A pool cleaner that sinks when dropped in needs at least 0.6 N of lift high in its nose, so that it turns onto its tracks. The piece giving that lift stands on a flat floor with two upright pegs, 40 mm apart across the machine, 4.1 mm thick at the foot, 3.5 mm at the top and 19 mm high. Taking the floor at the pegs' midpoint as datum, there are 15 mm free ahead and behind and 45 mm to each side; the ceiling is 60.5 mm up over the pegs and falls forward at 8°. It lives in chlorinated or salt water down to 3 m, and 30,000 are needed a year.

Lift of 0.6 N takes just over 60 cm³ of something very light that never soaks up water. Closed-cell foam does this in one piece, with no seam to leak as a hollow moulding would have. It is moulded from a weighed charge, which fixes its density.

The block is 22 x 66 mm at the foot and 58.4 mm high, and narrows by 1.5° per side to leave the mould. That is about 75 cm³, or 0.7 N after the foam's own small weight. Its top edges are rounded by 4 mm, and the flat top stays more than 1 mm below the sloping ceiling. Two tapered holes, 3.9 mm at the mouth and 20 mm deep, grip the pegs lightly. The ceiling stops it from floating off them, so it needs no other fixing.

CAD program (CadQuery, mm):

```python
"""Float."""

import cadquery as cq

TUB_WALL = 3
TUNNEL_Z = 84
FLOAT_X, FLOAT_PEGS, FLOAT_PEG_TOP, FLOAT_TOP = 136, (-20, 20), 106, 145.4


def make_float():
    """High in the nose, it turns the robot onto its tracks as it sinks. It sits on two pegs, and the ceiling keeps it there.
    Drawn in its place in the machine: x points forward, z up, and the floor at the pegs' midpoint lies at (136, 0, 87)."""
    floor = cq.Workplane("XY", origin=(FLOAT_X, 0, TUNNEL_Z + TUB_WALL))
    outline = cq.Sketch().rect(22, 66).vertices().fillet(6)
    foam = (
        floor.placeSketch(outline)
        .extrude(FLOAT_TOP - TUNNEL_Z - TUB_WALL, taper=1.5)
        .faces(">Z")
        .edges()
        .fillet(4)
    )
    pegs = (
        floor.pushPoints([(0, y) for y in FLOAT_PEGS])
        .circle(3.9 / 2)
        .extrude(FLOAT_PEG_TOP + 1 - TUNNEL_Z - TUB_WALL, taper=1, combine=False)
    )
    return foam.cut(pegs)


result = make_float()
```
